Twelve thousand a year, please: the spring that opens a finger of our robot hand at its knuckle. A rope closes the finger through 88°.

The finger's weight makes up to 9 N mm about the joint, and the spring must lift it in any position of the hand. It mustn't be too strong, though. The fingertip joint starts to curl at 2.8 N of rope, and, weight aside, the knuckle has to start before that, with its rope at a lever of 5.2 mm.

The spring sits round a post 7.2 mm across on the joint's axis, in a pocket 3.8 mm wide and 4.7 mm in radius. One end bears on a wall in the palm, below the axis. The other bears on a wall in the finger, above it. Both walls are 4.5 mm behind the axis, and the slots there are 6.8 mm long each way. It should last 100,000 closings, at -20 to 60 °C.

The preload has to lie between 9 N mm, the finger's weight, and 2.8 × 5.2 = 14.6 N mm, where the fingertip would curl first. I aim at 13.5, which is one and a half times the weight.

A torsion spring round the post fits the flat pocket. Five coils of 0.55 mm music wire, 9 mm outside, are 3.4 mm long and leave 0.4 mm in the width. They give about 6.7 N mm per radian, so the spring is fitted with 115° of preload. A softer spring keeps the moment from climbing too far: closed, it reaches 24 N mm.

That is about 1,460 MPa in the wire, which calls for music wire; its life is to be tested. Closing winds the coils down to about 7.5 mm inside, still clear of the post.

The legs run straight down and up from the back of the coils and end 6.4 mm below and above the axis, inside their slots. The wire is blackened.

The program draws the spring as fitted, with the finger open. It has to be made 115° slacker than that, with 4.68 coils, 9.6 mm outside; wound as drawn, it would have no preload and would not lift the finger.

The part in CadQuery (millimetres):

```python
"""Knuckle spring as fitted, with the finger open: wound up by 115 degrees from its free shape."""

import cadquery as cq

KNUCKLE_SPRING = (9, 0.55, 5, 115, -0.8)
LEG, COIL_GAP = 6.4, 0.01


def spring_tips(spring):
    d, wire, coils, _, _ = spring
    return (0, (d - wire) / 2, -LEG), (coils * (wire + COIL_GAP), (d - wire) / 2, LEG)


spring = KNUCKLE_SPRING

(d, wire_d, coils, _, _), tips = spring, spring_tips(spring)
helix = cq.Wire.makeHelix(wire_d + COIL_GAP, tips[1][0], (d - wire_d) / 2)
coil = helix.moved(cq.Location(cq.Plane.named("YZ"))).Edges()[0]

leg_dir = cq.Vector(0, 0, 1)
wire = cq.Wire.assembleEdges(
    [
        cq.Edge.makeSpline(
            [cq.Vector(*tips[0]), coil.positionAt(0)],
            tangents=[leg_dir, coil.tangentAt(0)],
        ),
        coil,
        cq.Edge.makeSpline(
            [coil.positionAt(1), cq.Vector(*tips[1])],
            tangents=[coil.tangentAt(1), leg_dir],
        ),
    ]
)

result = (
    cq.Workplane("XY", origin=tips[0])
    .circle(wire_d / 2)
    .sweep(wire, transition="transformed")
)
```
